Below the dry head of a pool robot sits its pump. This part is the pump's lower half, its intake and the pivot on which the head turns.

Datum: the head's axis and the joint with the upper half; depths go down, in mm.

- Upper half: same spiral channel, roof 9.5 above the joint. It ends 94 behind the axis in an outlet from y = -21 to 7, aimed 11 degrees aside. Four 2.9 mm screws from below, at 73 radius and 45 degrees to the centre line.
- Impeller: 30.6 across, lower edge at 11.3.
- Bearing ring: bore 42.6, top at 15.7. Two notches in the bore, 16.6 wide and out to 25.3 radius, let the lugs through.
- Locking plate: underside at 24.8, bore 42.5. It twists over two lugs, 16 wide, within 25 radius.
- A 22 mm sleeve lies across the joint at the right side, 77 to 92 out.
- Lifting load: 70 N. Fingers must not reach the impeller. The part floods and must drain.

Pump channel, outlet and pivot must line up, so I mould them as one piece in ASA, with two slides for the lugs.

The channel's floor lies 12.5 mm below the joint, which leaves 1.2 mm under the open impeller. A lip laps the joint by 2 mm to limit leakage without a gasket. One thin vane stands in the outlet to guide the jet.

The intake passes through the pivot: a hollow neck, 42 mm outside with a 2.8 mm wall, narrowing to a 26 mm eye. Two crossed bars would stop rods over 10 mm, but not a child's finger, which can be under 9 mm thick and would meet the impeller 1.2 mm behind them. An adult's fingertip could touch it too, for it lies only 5.7 mm past their lower edges. So four parallel bars guard the eye, 1.6 mm thick and 5.5 mm from middle to middle. They leave gaps of 5.5 - 1.6 = 3.9 mm, and 4 mm between the outer bars and the eye's rim, too narrow for that finger. They cover 27% of the eye, where a cross would cover 15%, and this costs the pump some flow. The guard still needs testing for children's fingers.

Two lugs, 3.5 mm thick, carry the lift. Evenly shared, 35 N bends each with about 2 MPa. Four ribs lead that load from the neck to the screws. The underside is a flat cone, lowest at the centre, so when the head presses down, it bears close to the neck, where friction has the shortest arm. Holes in the floor and flanks drain it.

The model, in build123d:

```python
"""Bottom plate. The lower half of the pump, with its nozzle, its intake and the neck on which the head turns.
The head's axis is x = y = 0, and the joint with the upper half lies at z = 172; x points ahead, y to the left and z up."""

import math
from build123d import *

DRAFT, RIB_DRAFT, SHUT_DRAFT = 1, 0.6, 3  # the last where steel shuts on steel
WALL, COVER_WALL, THIN = 2.8, 3, 2.2
COVE, THIN_COVE, ROOT_R = WALL / 2, THIN / 2, 0.7  # inside corners between walls, and at the roots of ribs
PLAY = 0.3  # between moulded pieces that move or nest
CLEAR_D = 3.3
BOSS_D = 6.6
HEAD_ROOM_D = 7.2
LUG = 2.5
PLATE_Z, SPLIT_Z, BASE_Z, HEAD_R, BASE_T = 157, 172, 184, 80.5, 2.5
ROOF_Z, PUMP_FLOOR_Z = BASE_Z - BASE_T, PLATE_Z + BASE_T
TAIL_X = -94
TAIL_Y = 23.5
TAIL_FLARE = 32
TAIL_BLEND = 20
PLATE_DRAIN = (36, 63)
PLATE_VENTS = (-122, -58, 58, 122)
FLOOR_DRAINS, PLATE_SAG = [(58, 0), (-58, 25), (-56, -39)], 0.9  # the underside is a flat cone, and bears next to the neck
PLATE_SCREW_R, PLATE_FLANK = 73, [(0, PLATE_Z, 0), (73.5, PLATE_Z, 5), (79.3, SPLIT_Z, 0), (0, SPLIT_Z, 0)]
JET_SKEW, NOZZLE_Y, VANE_AT = 11, (-21, 7), (-93.2, -4)
NOZZLE_WALLS = [[(x, y - (x - TAIL_X) * math.tan(math.radians(JET_SKEW)), r) for x, r in corners] for y, corners in zip(NOZZLE_Y, (((-100, 0), (33, 35)), ((-19, 1), (-100, 0))))]
VOLUTE, VOLUTE_WALL, VOLUTE_LAP = [*NOZZLE_WALLS[0], (28, 26, 24), (-23, 23, 20), *NOZZLE_WALLS[1]], 2, 2
EYE_D = 26
GUARD_T, GUARD_PITCH = 1.6, 5.5  # the bars in the eye: their thickness, and the way from middle to middle
NECK_R = 21
LUG_R = 25
LUG_W = 16
LUG_T = 3.5
RING_Z = 154
LOCK_T = 3
LOCK_LAND = (27, 29.5, 0.5)
LOCK_Z = RING_Z - COVER_WALL - PLAY - LOCK_LAND[2] - LOCK_T
LUG_TOP = LOCK_Z - 0.1
NECK_Z = LUG_TOP - LUG_T
SLEEVE_D = 22
SLEEVE_Y = -92


def tan(angle):
    return math.tan(math.radians(angle))


def outline(points, inset=0.0, radius=0.0):
    """A closed outline through corners (x, y) or (x, y, radius), listed anticlockwise and moved inward by inset."""
    bends = []
    for before, here, after in zip(points[-1:] + points[:-1], points, points[1:] + points[:1]):
        at = Vector(*here[:2])
        come, go = (at - Vector(*before[:2])).normalized(), (Vector(*after[:2]) - at).normalized()
        turn = math.atan2(come.cross(go).Z, come.dot(go))
        left = Vector(-come.Y - go.Y, come.X + go.X).normalized()
        at += left * (inset / math.cos(turn / 2))
        r = here[2] if len(here) > 2 else radius
        r = r and max(r - math.copysign(1, turn) * inset, 0.3)
        reach, rise = r * abs(math.tan(turn / 2)), math.copysign(r / math.cos(turn / 2) - r, turn)
        bends.append((at - come * reach, at + left * rise, at + go * reach, r))
    edges = []
    for (start, middle, end, r), following in zip(bends, bends[1:] + bends[:1]):
        if r:
            edges.append(Edge.make_three_point_arc(start, middle, end))
        edges.append(Edge.make_line(end, following[0]))
    return Wire(edges)


def oblong(length, width, x=0.0, y=0.0):
    return [(x + i * length / 2, y + j * width / 2) for i, j in ((-1, -1), (1, -1), (1, 1), (-1, 1))]


def block(points, z0, z1, draft=DRAFT, inset=0.0, radius=0.0, plane=Plane.XY):
    """The outline at z0, drawn up or down to z1; it narrows on the way by the draft."""
    ends = ((z0, inset), (z1, inset + abs(z1 - z0) * tan(draft)))
    return Solid.make_loft([plane.offset(z) * outline(points, k, radius) for z, k in ends], ruled=True)


def brick(x0, x1, y0, y1, z0, z1):
    return Solid.make_box(abs(x1 - x0), abs(y1 - y0), abs(z1 - z0), Plane((min(x0, x1), min(y0, y1), min(z0, z1))))


def rod(start, end, d, draft=0.0):
    """A cylinder, or a cone that has the diameter d at its start and narrows by the draft."""
    way = Vector(end) - Vector(start)
    foot = Plane(start, z_dir=way)
    return Solid.make_cone(d / 2, d / 2 - way.length * tan(draft), way.length, foot) if draft else Solid.make_cylinder(d / 2, way.length, foot)


def peg(x, y, z0, z1, d, draft=RIB_DRAFT):
    return rod((x, y, z0), (x, y, z1), d, draft)


def boss(x, y, end, root, d=BOSS_D):
    """A boss of the diameter d at its free end."""
    return peg(x, y, end, root, d, -RIB_DRAFT)


def spun(points, inset=0.0, angle=360):
    """An outline in r and z, turned about z."""
    return Solid.revolve(Face(Plane.XZ * outline(points, inset)), angle, Axis.Z)


def paired(*shapes):
    """The shapes, and their mirror images on the other side."""
    return [*shapes, *(shape.mirror(Plane.XZ) for shape in shapes)]


def folds(part):
    """Each edge between two faces, with its middle, their normals (the one that looks lower first) and the angle between these, which is negative in an inside corner."""
    faces = {}
    for face in part.faces():
        for edge in face.edges():
            faces.setdefault(edge, []).append(face)
    for edge, pair in faces.items():
        if len(pair) == 2:
            first, second = normals = [face.normal_at(edge @ 0.5) for face in pair]
            yield edge, edge @ 0.5, sorted(normals, key=lambda normal: normal.Z), math.copysign(first.get_angle(second), first.cross(second).dot(edge % 0.5))


def creases(part, test):
    """The sharp edges of a part that pass a test of their middle and their two faces' normals."""
    return ShapeList(edge for edge, middle, normals, angle in folds(part) if abs(angle) > 3 and test(middle, *normals))


def nooks(part, test=lambda at, low, high: True, room=False):
    """The inside corners of a part that pass such a test; of a room, the edges that leave inside corners where it is cut out."""
    return ShapeList(edge for edge, middle, normals, angle in folds(part) if (angle if room else -angle) > 35 and test(middle, *normals))


def coved(room, r, test=lambda at, low, high: True):
    """A room whose edges are rounded, so that it leaves round inside corners."""
    return room.fillet(r, nooks(room, test, room=True))


def ceiling(at, low, high):
    """The test for the edges round a room's top."""
    return high.Z > 0.9


def ground(at, low, high):
    """The test for the edges round a room's bottom."""
    return low.Z < -0.9


def ring_of(shape, count, start=0):
    return [shape.rotate(Axis.Z, start + 360 * k / count) for k in range(count)]


def lugs(z0, z1, grow=0.0):
    """The two lugs on the head's neck, or the room that they need."""
    return block(oblong(LUG_W + 2 * grow, 3 * LUG_R), z0, z1, 0) & peg(0, 0, z0, z1, 2 * (LUG_R + grow), 0)


def tail_outline(r=HEAD_R, flare=TAIL_FLARE):
    """The tail block, which flares from the nozzle and blends into a round foot of the radius r."""
    corner, way = Vector(TAIL_X, TAIL_Y), Vector(1, 0).rotate(Axis.Z, flare)
    turn = math.degrees(math.acos((way.cross(corner).Z + TAIL_BLEND) / (r - 0.15 + TAIL_BLEND)))
    rim = way.rotate(Axis.Z, turn)
    touch = rim.rotate(Axis.Z, 90) * (r - 0.15)
    knee, end = touch - rim * TAIL_BLEND * tan(turn / 2), touch + rim * 3
    half = [(end.X + 12, end.Y + 4, 0), (end.X, end.Y, 0), (knee.X, knee.Y, TAIL_BLEND), (TAIL_X, TAIL_Y, 4)]
    return [(x, -y, k) for x, y, k in half[::-1]] + half


PLATE_SCREWS = [(PLATE_SCREW_R * math.cos(a), PLATE_SCREW_R * math.sin(a)) for a in (math.radians(45 + 90 * k) for k in range(4))]


def volute_room(end, root):
    """One half of the pump's inside. Its walls lean as a shut-off must, for they end as the edges of the nozzle's mouth."""
    return coved(block(VOLUTE, end, root, SHUT_DRAFT), THIN_COVE, ceiling if root > end else ground)


def volute_body(end, root, grow=0.0):
    """One half of the pump's outside, grown by so much."""
    return block([(x, y, r and max(r, VOLUTE_WALL + grow + COVE + 0.2)) for x, y, r in VOLUTE], end, root, -RIB_DRAFT, -VOLUTE_WALL - grow)


def plate_body(inset=0.0):
    (_, bottom, _), (heel, _, bend), (rim, top, _), _ = PLATE_FLANK
    dish = spun([(0, bottom + (inset or -PLATE_SAG), 0), (heel - 0.7 * inset, bottom + inset, bend - inset), (rim - 0.7 * inset, top + inset, 0), (0, top + inset, 0)])
    sections = ((top + inset, inset, tail_outline(rim)), (bottom + (0.9 * inset or 0.02), inset + 0.3, tail_outline(heel - 2, TAIL_FLARE - 7)))
    tail = Solid.make_loft([Plane.XY.offset(z) * outline(corners, k) for z, k, corners in sections], ruled=True)
    return dish + (tail if inset else tail.fillet(1.8, creases(tail, lambda at, low, high: low.Z < -0.9 and at.X < -60)))


def plate_drains():
    return [*paired(*(peg(s * PLATE_DRAIN[0], PLATE_DRAIN[1], PLATE_Z - 1, PLATE_Z + 7, 5.3, SHUT_DRAFT) for s in (-1, 1))), *(peg(x, y, PLATE_Z - 1, PLATE_Z + 4, 4, 0) for x, y in FLOOR_DRAINS)]


def rim_notches(grow=0.0):
    """Four vents in the bottom plate's rim, and room for the paddle's sleeve."""
    vent = block(oblong(8, 5, HEAD_R - 2), SPLIT_Z + 1, SPLIT_Z - 1.4 - grow, inset=-grow)
    return [*(vent.rotate(Axis.Z, a) for a in PLATE_VENTS), rod((0, 9 - HEAD_R, SPLIT_Z), (0, SLEEVE_Y, SPLIT_Z), SLEEVE_D + 0.9 + 2 * grow)]


lap = volute_body(SPLIT_Z + VOLUTE_LAP, PLATE_Z + 1, 1.3) & block(oblong(130, 130), PLATE_Z, BASE_Z)  # laps the joint of the volute's halves
with BuildPart() as room:
    add(brick(-120, 120, -120, 120, PUMP_FLOOR_Z, BASE_Z))
    add([volute_body(SPLIT_Z, PLATE_Z), lap], mode=Mode.SUBTRACT)
    add(ring_of(block(oblong(PLATE_SCREW_R - 15, 1.6, (PLATE_SCREW_R + 15) / 2), SPLIT_Z - 1, PLATE_Z, -RIB_DRAFT), 4, 45), mode=Mode.SUBTRACT)  # carry the neck's load
    fillet(nooks(room.part, lambda at, low, high: at.Z < PUMP_FLOOR_Z + 1 and math.hypot(at.X, at.Y) < 110, room=True), THIN_COVE)
    add(plate_body(BASE_T), mode=Mode.INTERSECT)
    add([boss(x, y, SPLIT_Z, PLATE_Z, HEAD_ROOM_D + 3.6) for x, y in PLATE_SCREWS], mode=Mode.SUBTRACT)
with BuildPart() as plate:
    add(plate_body())
    add(room.part, mode=Mode.SUBTRACT)
    add(lap - volute_body(SPLIT_Z, BASE_Z, 0.15))
    add(volute_room(SPLIT_Z + 1, PUMP_FLOOR_Z), mode=Mode.SUBTRACT)
    add(Pos(*VANE_AT) * block(oblong(20, 1.4, 10), ROOF_Z - 0.2, PLATE_Z + 1, -RIB_DRAFT).rotate(Axis.Z, -JET_SKEW))  # guides the jet
    add(peg(0, 0, PLATE_Z, NECK_Z, 2 * NECK_R + 0.1) + lugs(NECK_Z, LUG_TOP) - peg(0, 0, PLATE_Z + 1, NECK_Z - 1, 2 * (NECK_R - WALL), -RIB_DRAFT))
    fillet(nooks(plate.part, lambda at, low, high: LUG_TOP + 1 < at.Z < PLATE_Z and math.hypot(at.X, at.Y) < LUG_R), ROOT_R)
    add(peg(0, 0, PLATE_Z - 1.1, PUMP_FLOOR_Z + 0.1, EYE_D + 2.7, 20), mode=Mode.SUBTRACT)
    add([block(oblong(EYE_D + 3, GUARD_T, 0, k * GUARD_PITCH), PUMP_FLOOR_Z, PLATE_Z - 2) for k in (-1.5, -0.5, 0.5, 1.5)])  # keep fingers from the impeller; they end clear of the neck's root
    for x, y in PLATE_SCREWS:
        add([peg(x, y, SPLIT_Z - LUG, PLATE_Z - 1, HEAD_ROOM_D, -RIB_DRAFT), peg(x, y, SPLIT_Z + 1, SPLIT_Z - LUG - 1, CLEAR_D, 0)], mode=Mode.SUBTRACT)
    add([*plate_drains(), *rim_notches()], mode=Mode.SUBTRACT)

result = plate.part
```
